Short clips, spaced round the edge, hold a window's insulating glass against wind suction. They sit on the timber's weather side, hidden behind snap-on cladding. Sizes in mm from the edge of the clear opening, and from the timber's outer face.
- Glass: edge at 12, outer face 6 below the timber's face. A rubber gasket foot 2.5 thick lies on it from 3.5 to 12, to be squeezed by about 0.3.
- Timber: starts at 18, but at 22 along the bottom, where the rebate's floor falls outward.
- Cladding: a leg reaches out to 3, a wall stands at 41, and ribs hang down to 7.5 above the timber.
- Load: 202 N outward on the worst clip, 146 N from suction and 56 N from the squeezed glazing tape behind the glass.
- One 4 x 35 countersunk wood screw, head 8 across.
- Damp air, no direct rain. It must come off for reglazing.
- 105,000 a year.

At 105,000 a year, one section that can be extruded and sawn is the cheapest shape, with a single drilled and countersunk hole. Aluminium 6063 extrudes well and needs no coating behind the cladding.

The clip is a 4 mm plate, 30 mm long, with a toe from 4 to 11 mm that reaches 3.8 mm below the timber's face. That leaves 2.2 mm over the glass, so the gasket foot is squeezed by 0.3 mm. The toe clears the cladding's leg by 1 mm.

The screw stands at 30 mm, 12 mm back from the rebate's edge, or 8 mm along the bottom, and the heel ends at 39 mm, 2 mm short of the cladding's wall. The load makes the clip lever on that heel: 202 x 31.5 / 9 = 707 N on the screw. Bending is worst at the screw: 202 N x 22.5 mm over the 22 mm left beside the countersink gives 77 MPa, far below the alloy's yield.

The model, in OpenSCAD:

```openscad
/*
Glazing clip.

Y runs outward from the window's room face, so the timber's outer face is at Y = TIMBER.
Z is 0 at the edge of the clear opening and negative toward the heel.
*/

$fn = 96;

TIMBER = 108;
GLASS_STOP = 75;
UNIT_T = 24;
TAPE_GAP = 3;
GLASS_Y = GLASS_STOP + TAPE_GAP;
GASKET_T = 2.5;
GASKET_PRESS = 0.3;
GLAZING_L = 30;
GLAZING_T = 4;
TOE = [4, 11];
GLAZING_HOLE = 4.5;
GLAZING_SINK = 8;
GLAZING = [30, 39];

eps = 0.01;

// Through hole with a 90 degree countersink, going up from z = 0.
module csk_hole(d, sink, depth) {
    translate([0, 0, -eps])
        cylinder(d = d, h = depth + 2 * eps);
    translate([0, 0, -eps])
        cylinder(r1 = sink / 2 + eps, r2 = 0, h = sink / 2 + eps);
}

// Screwed to the timber's outer face; its toe holds the unit by the gasket's foot.
module glazing_clip(screw, heel) {
    toe_y = GLASS_Y + UNIT_T + GASKET_T - GASKET_PRESS;
    outer_y = TIMBER + GLAZING_T;

    difference() {
        rotate([90, 0, 90])
            linear_extrude(height = GLAZING_L, center = true)
                polygon([
                    [toe_y, -TOE[0]],
                    [toe_y, -TOE[1]],
                    [TIMBER, -TOE[1]],
                    [TIMBER, -heel],
                    [outer_y, -heel],
                    [outer_y, -TOE[0]]
                ]);

        translate([0, outer_y, -screw])
            rotate([90, 0, 0])
                csk_hole(GLAZING_HOLE, GLAZING_SINK, GLAZING_T);
    }
}

glazing_clip(GLAZING[0], GLAZING[1]);
```
